Two motors drive one wheel set through two pairs of spur gears. This part carries the motors and encloses the gears against a 3 mm aluminium side plate. Datum: the output shaft's axis, on the motors' mounting face; the plate lies 40 mm above it.

- Output shaft at (0, 0) and intermediate shaft at (0, 40.64). Each has a ball bearing here, 22.225 × 7.14 mm, with up to 300 N radial.
- Gears: 59.2 mm across on the output shaft, 65.2 mm on the other.
- Motors at (±32.5, 16.2): 1.27 kg each, 19.05 mm pilot, two 10-32 threads 50.8 mm apart, on lines at 70 and 110 degrees to x. Their pinions are 21.3 mm across.
- Side plate: 5.1 mm holes at (±34, 71) and (±33, -29); a 5 mm hole at (-55.5, 28) and a 6 mm long slot at (55.5, 28).
- Greased gears, knocks. 1,600 a year.

The gears need their centres held while two heavy motors hang from the same wall. At 1,600 a year a mould pays, and glass-filled nylon is stiff and stands grease. The shape is an open shell with 3 mm walls, a 3.5 mm floor and 1 degree of draft, so it leaves a simple two-part mould.

Inside, the walls stay at least 2.2 mm clear of the gear tips. Moulded bores would wander with shrinkage, so both bearing seats are bored afterwards. A 300 N load on a seat 22.2 mm across and 7 mm deep is only about 2 MPa.

Two moulded studs, 4.9 mm across, locate the shell on the plate. One enters the round hole and the other the slot, so shrinkage between them does no harm. They are 2.8 mm high and end inside the plate's thickness.

Four ears take the screws. Their hexagonal pockets, 9.7 mm across flats, hold the locknuts, so no spanner is needed on the motors' side.

CAD program (CadQuery, mm):

```python
"""Gearbox housing."""

import math
import cadquery as cq

IN = 25.4
LEAD_IN = 0.3  # chamfer of bores and seats
HOLE_10 = 5.1
R6 = (3 / 8 * IN, 7 / 8 * IN, 9 / 32 * IN)
PLASTIC_PRESS = 0.08
DRAFT = 1
MOTOR_PILOT = 0.75 * IN
MOTOR_SCREW_R = IN
GEAR_CENTRES = 1.6 * IN
MOTOR_X = 32.5
MOTOR_Y = GEAR_CENTRES - math.sqrt(GEAR_CENTRES**2 - MOTOR_X**2)
MOTOR_TURN = 70  # line of the motor's screws
HOUSING_H, HOUSING_WALL, HOUSING_FLOOR, SEAT_WALL, SEAT_H = 40, 3, 3.5, 2.6, 7
HOUSING_CORNERS = [(17, -32), (49, 12), (49, 43), (15, 75.5)]  # inside, at the floor
HOUSING_CORNER_R, SEAT_HOLE, HOUSING_SEAT = 12, 19, R6[1] - PLASTIC_PRESS
EARS_AT, EAR_R, EAR_H, EAR_FLOOR, NUT_POCKET = [(34, 71), (-34, 71), (-33, -29), (33, -29)], 7.8, 8.5, 3.5, 9.7
STUDS_AT = [(-55.5, 28), (55.5, 28)]
STUD_D = 4.9
STUD_H = 2.8
STUD_PAD_D = 8.4


def both_ways(points):
    """The points and their mirror images across x = 0."""
    return list(points) + [(-p[0], *p[1:]) for p in points[::-1] if p[0]]


def polar(r, degrees):
    return r * math.cos(math.radians(degrees)), r * math.sin(math.radians(degrees))


def lean(height, degrees=DRAFT):
    return height * math.tan(math.radians(degrees))


MOTORS_AT = [(-MOTOR_X, MOTOR_Y, 180 - MOTOR_TURN), (MOTOR_X, MOTOR_Y, MOTOR_TURN)]
MOTOR_SCREWS_AT = [(x + dx, y + dy) for x, y, turn in MOTORS_AT for dx, dy in (polar(MOTOR_SCREW_R, turn), polar(-MOTOR_SCREW_R, turn))]
SHAFTS_AT = [(0, 0), (0, GEAR_CENTRES)]


def housing_outline(grow, z):
    corners = [cq.Vector(x, y, 0) for x, y in both_ways(HOUSING_CORNERS)]
    plan = cq.Wire.makePolygon(corners, close=True)
    plan = plan.fillet2D(HOUSING_CORNER_R, plan.Vertices())
    if grow:
        plan = plan.offset2D(grow)[0]
    return plan.translate(cq.Vector(0, 0, z))


def housing_room():
    room = cq.Solid.makeLoft(
        [housing_outline(0, HOUSING_FLOOR), housing_outline(lean(HOUSING_H - HOUSING_FLOOR), HOUSING_H)], True
    )
    return cq.Workplane(obj=room)


def cone(r1, r2, height, x, y, z):
    return cq.Workplane(obj=cq.Solid.makeCone(r1, r2, height, cq.Vector(x, y, z)))


def make_gearbox_housing():
    housing = cq.Workplane(
        obj=cq.Solid.makeLoft(
            [housing_outline(HOUSING_WALL, 0), housing_outline(HOUSING_WALL + lean(HOUSING_H), HOUSING_H)], True
        )
    )
    for x, y in EARS_AT:
        housing = housing.union(cone(EAR_R - lean(EAR_H), EAR_R, EAR_H, x, y, HOUSING_H - EAR_H))
    for x, y in EARS_AT + STUDS_AT:  # webs that tie ears and stud pads to the wall
        cx, cy = 0.9 * x, 0.9 * y + 2
        width = 2 * EAR_R - 2 if (x, y) in EARS_AT else STUD_PAD_D
        web = (
            cq.Workplane("XY", origin=(cx, cy, HOUSING_H))
            .slot2D(2 * math.hypot(x - cx, y - cy) + width, width, math.degrees(math.atan2(y - cy, x - cx)))
            .extrude(-HOUSING_WALL)
        )
        housing = housing.union(web)
    housing = housing.cut(housing_room())

    studs = cq.Workplane("XY", origin=(0, 0, HOUSING_H)).pushPoints(STUDS_AT).circle(STUD_D / 2).extrude(STUD_H)
    housing = housing.union(studs).edges(">Z").chamfer(0.5)

    for x, y in SHAFTS_AT:
        seat_r = R6[1] / 2 + SEAT_WALL
        housing = housing.union(cone(seat_r + lean(SEAT_H), seat_r, SEAT_H, x, y, HOUSING_FLOOR))
    bores = (
        cq.Workplane("XY", origin=(0, 0, HOUSING_FLOOR)).pushPoints(SHAFTS_AT).circle(HOUSING_SEAT / 2).extrude(SEAT_H)
    )
    housing = housing.cut(bores)
    housing = (
        housing.edges("%CIRCLE")
        .filter(lambda e: abs(e.Center().z - HOUSING_FLOOR - SEAT_H) < 0.01 and e.radius() < R6[1] / 2)
        .chamfer(LEAD_IN)
    )

    for places, d in ((SHAFTS_AT, SEAT_HOLE), ([m[:2] for m in MOTORS_AT], MOTOR_PILOT + 0.1), (MOTOR_SCREWS_AT, HOLE_10)):
        housing = housing.cut(cq.Workplane("XY").pushPoints(places).circle(d / 2).extrude(HOUSING_FLOOR))

    ear_holes = (
        cq.Workplane("XY", origin=(0, 0, HOUSING_H - EAR_H)).pushPoints(EARS_AT).circle(HOLE_10 / 2).extrude(EAR_H)
    )
    housing = housing.cut(ear_holes)
    depth = EAR_H - EAR_FLOOR
    for x, y in EARS_AT:
        pocket = (
            cq.Workplane("XY", origin=(x, y, HOUSING_H - EAR_FLOOR))
            .polygon(6, 2 * NUT_POCKET / math.sqrt(3))
            .workplane(offset=-depth)
            .polygon(6, 2 * (NUT_POCKET + 2 * lean(depth)) / math.sqrt(3))
            .loft(ruled=True)
        )
        housing = housing.cut(pocket)
    return housing


result = make_gearbox_housing()
```
